This is the lowest deck of a camera drone; nearly everything else bolts to it. Datum: centre of thrust, x aft, y sideways, in mm.

- M3 posts above: (-100, ±17), (-33, ±34), (20, ±35), (42.1, ±28.5), (104, ±16.5). The fourth pair's screws also hold the leg sockets below.
- Second leg-socket screws, M3: (32.2, ±27.3).
- Front arms below, M4: (-71.3, ±38.6) and (-57, ±18.1). Each arm's tip, 125 mm beyond its outer screw, lifts with 44 N.
- Battery rail below, M3: x = 22, 62 and 100 on the centreline.
- Circuit boards above, M3: (16.75, ±15.25) and (47.25, ±15.25).
- Two nose plates, each with a tab 5 x 2 at (-101.5, ±11).
- Twelve 2.5 mm motor leads rise ahead of the boards.
- Cover little of the 229 mm rotor discs centred at (±143, ±141).
- 150 a year, at low cost.

The deck is a flat pattern of holes, so it is routed from 3 mm phenolic laminate. That needs no tooling and costs far less than carbon sheet.

An arm's lift levers on its two screws, 25 mm apart: 44 x 125 / 25 = 220 N at the inner one. The screws of arms, rail, boards and leg sockets therefore get press nuts in the top face, where their pull seats the nut. Those holes are 5.4 mm for M4 and 4.2 mm for M3. The post screws pass through plain 3.2 mm holes.

The outline is widest, 97 mm, where the arms clamp. It narrows to about 44 mm at nose and tail and only grazes the front rotor discs. A 32 x 52 mm window with 8 mm corners lets the motor leads through and leaves about 15 mm of plate on each side. A second opening, 20 x 22 mm, lies behind the boards. The tab slots are 2.2 mm wide, so 2 mm plates drop in.

The part in OpenSCAD (millimetres):

```openscad
// Bottom plate.

$fn = 96;

M3_CLEAR = 3.2;
M3_PRESS = 4.2;
M4_PRESS = 5.4;
PLATE_T = 3;
NOSE_POST = [-100, 17];
WAIST_POST = [-33, 34];
SHARED_POST = [20, 35];
TAIL_POST = [104, 16.5];
BOTTOM_OUTLINE = [[-109, 22, 8], [-88, 23, 14], [-81, 47, 8], [-60, 49, 10], [-46, 41, 20], [68, 41, 14], [84, 24, 20], [112, 22, 10], [131, 11, 6]];  // x, y, radius
LEAD_WINDOW = [-30, 32, 52, 8];  // x, length, width, radius: the front motors' leads rise through it
BOTTOM_VENT = [80, 20, 22, 5];
MOTOR_X = 143;
MOTOR_Y = 141;
ARM_ANGLE = 55;  // from the fore and aft line
ROOT_SCREWS = [125, 150];  // from the motor's axis
REAR_LEG_ROOT = [54, 30];
REAR_SPLAY = 7;
SOCKET_SCREWS = [12, 22];
RAIL_X = 62;
RAIL_SCREWS = [-40, 0, 38];
STACK_X = 32;
STACK_PITCH = 30.5;
PILOT_W = 20;
NOSE_T = 2;
TAB_X = -101.5;
TAB_W = 5;
TAB_PLAY = 0.2;
eps = 0.01;

// Each point of the right side, after its twin on the left.
function both(points) = [for (p = points, side = [-1, 1]) [p.x, side * p.y]];

function grid(dx, dy, x = 0) = both([[x - dx / 2, dy / 2], [x + dx / 2, dy / 2]]);

function leg_hole(s) = REAR_LEG_ROOT - s * [cos(REAR_SPLAY), sin(REAR_SPLAY)];

FRONT_ROOT_HOLES = both([for (s = ROOT_SCREWS) [-MOTOR_X + s * cos(ARM_ANGLE), MOTOR_Y - s * sin(ARM_ANGLE)]]);
LEG_POSTS = both([leg_hole(SOCKET_SCREWS[0])]);
LEG_NUTS = both([leg_hole(SOCKET_SCREWS[1])]);
SHORT_POSTS = both([NOSE_POST, WAIST_POST, SHARED_POST]);
LONG_POSTS = concat(LEG_POSTS, both([TAIL_POST]));
STACK = grid(STACK_PITCH, STACK_PITCH, STACK_X);
RAIL_HOLES = [for (x = RAIL_SCREWS) [RAIL_X + x, 0]];
NOSE_Y = (PILOT_W + NOSE_T) / 2;

function xy(corner) = [corner.x, corner.y];
function unit(v) = v / norm(v);

// The arc that rounds corner p between its neighbours a and b.
function corner_arc(a, p, b, r) =
    let (
        u = unit(p - a),
        v = unit(b - p),
        turn = atan2(u.x * v.y - u.y * v.x, u * v),
        side = sign(turn),
        centre = p - u * r * tan(abs(turn) / 2) + side * r * [-u.y, u.x],
        start = atan2(u.y, u.x) - side * 90,
        steps = max(2, ceil(abs(turn) * $fn / 360))
    )
    [for (i = [0:steps]) centre + r * [cos(start + turn * i / steps), sin(start + turn * i / steps)]];

// A polygon from corners [x, y, radius].
module rounded(corners) {
    n = len(corners);
    polygon([
        for (i = [0:n - 1])
            each corner_arc(xy(corners[(i + n - 1) % n]), xy(corners[i]), xy(corners[(i + 1) % n]), corners[i][2])
    ]);
}

module symmetric(half) {
    rounded(concat(
        [for (c = half) [c.x, -c.y, c[2]]],
        [for (i = [len(half) - 1:-1:0]) half[i]]
    ));
}

module window(x, length, width, radius) {
    translate([x, 0])
        offset(r = radius)
            square([length - 2 * radius, width - 2 * radius], center = true);
}

module tab_slots() {
    for (p = both([[TAB_X, NOSE_Y]]))
        translate(p)
            hull()
                for (end = [-1, 1])
                    translate([end * (TAB_W - 0.4) / 2, 0])
                        circle(d = NOSE_T + TAB_PLAY);
}

module holes(points, d) {
    for (p = points)
        translate([p.x, p.y, -eps])
            cylinder(d = d, h = PLATE_T + 2 * eps);
}

difference() {
    linear_extrude(PLATE_T)
        difference() {
            symmetric(BOTTOM_OUTLINE);
            window(LEAD_WINDOW[0], LEAD_WINDOW[1], LEAD_WINDOW[2], LEAD_WINDOW[3]);
            window(BOTTOM_VENT[0], BOTTOM_VENT[1], BOTTOM_VENT[2], BOTTOM_VENT[3]);
            tab_slots();
        }
    holes(concat(SHORT_POSTS, LONG_POSTS), M3_CLEAR);
    holes(concat(RAIL_HOLES, LEG_NUTS, STACK), M3_PRESS);
    holes(FRONT_ROOT_HOLES, M4_PRESS);
}
```
